Housing of a small two-jaw air gripper. Datum: centre of the base, Z up, X from jaw to jaw, mm.
- Cylinder for a 25 piston, Z 8.8 to 35.8; its seal travels Z 12.8 to 22.6.
- Two 1/8 inch air fittings on one X side.
- End plug 26 with a 28 flange, underside at Z 3.4, on a DIN 472 circlip.
- Rod 10, in a bush 18 x 8 from Z 35.8, with a 14 lip seal, 2.8 high, above it.
- Two jaws 14.42 thick, reaching down to Z 50.8 and swinging outward, on 7.5 pins 32 long, along Y at X ±16, Z 61.5. An M4 screw from above presses on each pin, 11.5 from mid-plane.
- Host screws: M6 at X ±12, Z 44, front and back; M5 in the base at (16, 12) and (-16, -12); a 28 spigot, 2 high.
- A round 4 magnetic switch along each X side, within 20 of the axis.
- 8 bar, -10 to +80 °C; 1,000 a year.

Rod, piston and hinges must line up, so this is one piece: aluminium 6061-T6 sawn from an extruded profile, bored from the base in one chucking, milled face by face and hard anodised.

The plug seat, cylinder, bush seat and seal room step inward from 28 to 14 mm, so one set of tools reaches them all. A 1 mm lip under the slot holds the seal, and its 12.2 mm mouth lets the seal be folded in from above.

The air drillings are 2 mm, at Z 10 and Z 33, both clear of the piston seal's travel. The lower one opens into the 26 mm seat.

The jaw slot is 14.5 mm wide, 0.08 mm more than the jaws, and its floor at Z 48 clears them by 2.8 mm. The pin holes end in the back cheek on a 4.2 mm through hole, which serves as stop and knock-out. Each switch slot keeps 5.1 mm of wall to the cylinder. The cheeks are bevelled by 12° and still 7.8 mm thick at the top.

The model, in build123d:

```python
"""Body."""

import math
from build123d import *

EDGE = 0.3  # broken edges
LEAD = 0.5  # lead-in of seats and spigots
SINK = 0.15  # countersink of a tapped hole, beyond the thread
SEAL_LEAD, SEAL_LEAD_ANGLE = 1.2, 20  # lead-in that a seal passes
M4, M5, M6 = (4, 0.7, 3.3), (5, 0.8, 4.2), (6, 1, 5)
G18 = (9.728, 0.907, 8.8)  # G1/8, ISO 228
BODY_W, BODY_T, BODY_H = 50, 39, 74
BODY_D, BODY_CHAMFER = 56.5, 1  # the long corners are arcs of one circle, as extruded
BEVEL_H, BEVEL_ANGLE = 21, 12  # on both cheeks
SLOT_W, SLOT_DEPTH = 14.5, 26
PIVOT_X, PIVOT_Z, PIVOT_D, PIVOT_EDGE = 16, 61.5, 7.5, 0.2
LOCK_Y = 11.5  # set screws, one above each pivot pin; their nuts clear the jaws however they are turned
MOUNT_X, MOUNT_Z = 12, 44
BASE_HOLE = (16, 12)  # two M5 on a diagonal, 40 apart
MOUNT_THREAD, MOUNT_DRILLED = 10, 13  # depths of all mounting holes
PORT_Y, PORT_ZS = 8, (7, 30)  # the lower port opens, the upper one closes
PORT_THREAD, PORT_DRILLED = 8, 9.5
AIR_D, AIR_RISE, AIR_DEPTH = 2, 3, 18  # drilling from each port into the bore
GROOVE_Y, GROOVE_W, GROOVE_DEPTH, GROOVE_L = -3, 8.5, 2.5, 45.5
SENSOR_MOUTH = 3
SENSOR_MOUTH_L, SENSOR_MOUTH_DEPTH = 45, 5
SENSOR_D, SENSOR_DEPTH, SENSOR_L, SENSOR_POINT = 4.2, 5.5, 43, 0.75  # C-slot for a round 4 mm magnetic switch
BORE_D = 25
STROKE = 6.5
RECESS_D = 28  # takes the cap's flange, and centres the gripper on its host
CAP_SEAT_D, CAP_SEAT_TOP = 26, 11.3  # the lower air way ends in it, where the piston's O-ring passes clear of the wall
CLIP_Z, CLIP_T, CLIP_GROOVE_D, CLIP_GROOVE_W = 2.2, 1.2, 29.4, 1.3  # DIN 472 28 x 1.2
BUSH_D = 18
BUSH_L = 8
ROD_SEAL_D = 14
ROD_SEAL_ROOM = 3.2
ROD_HOLE_D = 12.2  # from the jaw slot, the seal is folded in and hooked out through it, and a drift reaches the bush
CAP_PLAY = 0.1
CAP_FLANGE, CAP_H = 1.4, 5.4  # heights from its underside
PISTON_H = 7
GUIDE_ROOM = 4.2
MAGNET_H = 4
MAGNET_NIP = 0.1
RETAINER_H = 2.4
PILOT_H = 1.5
CUSHION_T = 1.5
PIN_DOME = 1.2  # it leads the pin in
PIN_L, PIN_PLAY = 32, 0.03
PIVOT_DRILL_D, PIVOT_UNREAMED = 7.3, 0.5  # the end of its hole
KNOCK_OUT_D = 4.2  # the pin stops on this hole's edge in the back cheek, and is pushed out through it
SLOT_Z = BODY_H - SLOT_DEPTH
BEVEL_Z = BODY_H - BEVEL_H
TOP_Y = BODY_T / 2 - BEVEL_H * math.tan(math.radians(BEVEL_ANGLE))
SEAL_LEAD_R = SEAL_LEAD * math.tan(math.radians(SEAL_LEAD_ANGLE))
CAP_Z = CLIP_Z + CLIP_T
RECESS_H = CAP_Z + CAP_FLANGE + CAP_PLAY
PISTON_Z = CAP_Z + CAP_H + CUSHION_T
MAGNET_SEAT = PISTON_H + GUIDE_ROOM
HUB_TOP = MAGNET_SEAT + MAGNET_H - MAGNET_NIP + PILOT_H
RETAINER_Z = PISTON_Z + HUB_TOP - PILOT_H
BORE_TOP = RETAINER_Z + RETAINER_H + CUSHION_T + STROKE
BUSH_TOP = BORE_TOP + BUSH_L
ROD_SEAL_TOP = BUSH_TOP + ROD_SEAL_ROOM
PIN_R = (PIVOT_D - PIN_PLAY) / 2
PIN_DOME_R = (PIN_R ** 2 + PIN_DOME ** 2) / (2 * PIN_DOME)
PIN_STOP_Y = PIN_L / 2 - PIN_DOME_R + math.sqrt(PIN_DOME_R ** 2 - KNOCK_OUT_D ** 2 / 4)
PIVOT_DEPTH = BODY_T / 2 + PIN_STOP_Y
ON_BASE = (Align.CENTER, Align.CENTER, Align.MIN)
UNDER = (Align.CENTER, Align.CENTER, Align.MAX)


def mouth(at, outward):
    """The place of a hole that goes in against the outward direction."""
    return Plane(origin=at, z_dir=outward).location


BORE_LEAD = (CAP_SEAT_D - BORE_D) / 2 / math.tan(math.radians(SEAL_LEAD_ANGLE))
CYLINDER_SECTION = [
    (RECESS_D / 2 + LEAD, 0), (RECESS_D / 2, LEAD), (RECESS_D / 2, RECESS_H),
    (CAP_SEAT_D / 2 + SEAL_LEAD_R, RECESS_H), (CAP_SEAT_D / 2, RECESS_H + SEAL_LEAD), (CAP_SEAT_D / 2, CAP_SEAT_TOP),
    (BORE_D / 2, CAP_SEAT_TOP + BORE_LEAD), (BORE_D / 2, BORE_TOP),
    (BUSH_D / 2 + EDGE, BORE_TOP), (BUSH_D / 2, BORE_TOP + EDGE), (BUSH_D / 2, BUSH_TOP),
    (ROD_SEAL_D / 2, BUSH_TOP), (ROD_SEAL_D / 2, ROD_SEAL_TOP), (ROD_HOLE_D / 2, ROD_SEAL_TOP)]
MOUNT_HOLES = [(x, side * BODY_T / 2, MOUNT_Z) for side in (-1, 1) for x in (-MOUNT_X, MOUNT_X)]
BASE_HOLES = [(side * BASE_HOLE[0], side * BASE_HOLE[1], 0) for side in (-1, 1)]
LOCK_HOLES = [(side * PIVOT_X, -side * LOCK_Y, BODY_H) for side in (-1, 1)]
PORTS = [(-BODY_W / 2, PORT_Y, z) for z in PORT_ZS]

with BuildPart() as body:
    # a profile with round corners, milled to width and thickness, the cheeks bevelled
    Cylinder(BODY_D / 2, BODY_H, align=ON_BASE)
    chamfer(body.edges().sort_by(Axis.Z)[-1], BODY_CHAMFER)
    with BuildSketch(Plane.YZ) as side_view:
        Polygon((-BODY_T / 2, 0), (BODY_T / 2, 0), (BODY_T / 2, BEVEL_Z), (TOP_Y, BODY_H),
                (-TOP_Y, BODY_H), (-BODY_T / 2, BEVEL_Z), align=None)
        chamfer(side_view.vertices().group_by(Axis.Y)[-1], EDGE)
    extrude(amount=BODY_W, both=True, mode=Mode.INTERSECT)
    with BuildSketch(Plane.XZ) as front_view:
        Rectangle(BODY_W, BODY_H, align=(Align.CENTER, Align.MIN))
        chamfer(front_view.vertices().group_by(Axis.Y)[-1], EDGE)
    extrude(amount=BODY_T, both=True, mode=Mode.INTERSECT)

    # jaw slot, with a lead-in on its top and ends
    with Locations((0, 0, SLOT_Z)):
        Box(2 * BODY_W, SLOT_W, 2 * SLOT_DEPTH, align=ON_BASE, mode=Mode.SUBTRACT)
    for face, w, h in ((Plane.XY.offset(BODY_H), 2 * BODY_W, SLOT_W),
                       *((Plane((side * BODY_W / 2, 0, BODY_H), (0, 1, 0), (side, 0, 0)), SLOT_W, 2 * SLOT_DEPTH) for side in (-1, 1))):
        with BuildSketch(face):
            Rectangle(w + 2 * EDGE, h + 2 * EDGE)
        extrude(amount=-EDGE, taper=45, mode=Mode.SUBTRACT)

    # cap seat, cylinder, bush seat, seal room and circlip groove
    with BuildSketch(Plane.XZ):
        Polygon((0, 0), *CYLINDER_SECTION, (ROD_HOLE_D / 2, SLOT_Z - EDGE), (ROD_HOLE_D / 2 + EDGE, SLOT_Z), (0, SLOT_Z), align=None)
    revolve(axis=Axis.Z, mode=Mode.SUBTRACT)
    with Locations((0, 0, CLIP_Z)):
        Cylinder(CLIP_GROOVE_D / 2, CLIP_GROOVE_W, align=ON_BASE, mode=Mode.SUBTRACT)

    # pivot holes from the front to a stop in the back cheek, and the set screws' holes down into them
    with Locations(*[mouth((x, -BODY_T / 2, PIVOT_Z), (0, -1, 0)) for x in (-PIVOT_X, PIVOT_X)]):
        Hole(KNOCK_OUT_D / 2)
        Hole(PIVOT_DRILL_D / 2, PIVOT_DEPTH)
        Hole(PIVOT_D / 2, PIVOT_DEPTH - PIVOT_UNREAMED)
    chamfer(body.edges(Select.LAST).filter_by(GeomType.ELLIPSE), PIVOT_EDGE)
    with Locations(*LOCK_HOLES):
        CounterSinkHole(M4[0] / 2, M4[0] / 2 + SINK, BODY_H - PIVOT_Z, 90)

    for thread, places in ((M6, [mouth(at, (0, at[1], 0)) for at in MOUNT_HOLES]), (M5, [mouth(at, (0, 0, -1)) for at in BASE_HOLES])):
        with Locations(*places):
            CounterSinkHole(thread[0] / 2, thread[0] / 2 + SINK, MOUNT_THREAD, 90)
            Hole(thread[2] / 2, MOUNT_DRILLED)

    # G1/8 ports, for R1/8 taper fittings with sealant, and their drillings
    with Locations(*[mouth(at, (-1, 0, 0)) for at in PORTS]):
        CounterSinkHole(G18[0] / 2, G18[0] / 2 + SINK, PORT_THREAD, 90)
        Hole(G18[2] / 2, PORT_DRILLED)
    with Locations(*[mouth((x, y, z + AIR_RISE), (-1, 0, 0)) for x, y, z in PORTS]):
        Hole(AIR_D / 2, AIR_DEPTH)

    # sensor grooves, open at the base
    for side in (-1, 1):
        y = -side * GROOVE_Y
        face = Plane((side * BODY_W / 2, y, 0), (0, 0, 1), (side, 0, 0))
        for length, width, depth in ((GROOVE_L, GROOVE_W, GROOVE_DEPTH), (SENSOR_MOUTH_L, SENSOR_MOUTH, SENSOR_MOUTH_DEPTH)):
            with BuildSketch(face):
                SlotOverall(2 * length, width)
            extrude(amount=-depth, mode=Mode.SUBTRACT)
        with Locations((side * (BODY_W / 2 - SENSOR_DEPTH), y, SENSOR_L)):
            Cylinder(SENSOR_D / 2, SENSOR_L, align=UNDER, mode=Mode.SUBTRACT)
            Cone(SENSOR_D / 2, 0, SENSOR_POINT, align=ON_BASE, mode=Mode.SUBTRACT)  # the drill's point

result = body.part
```
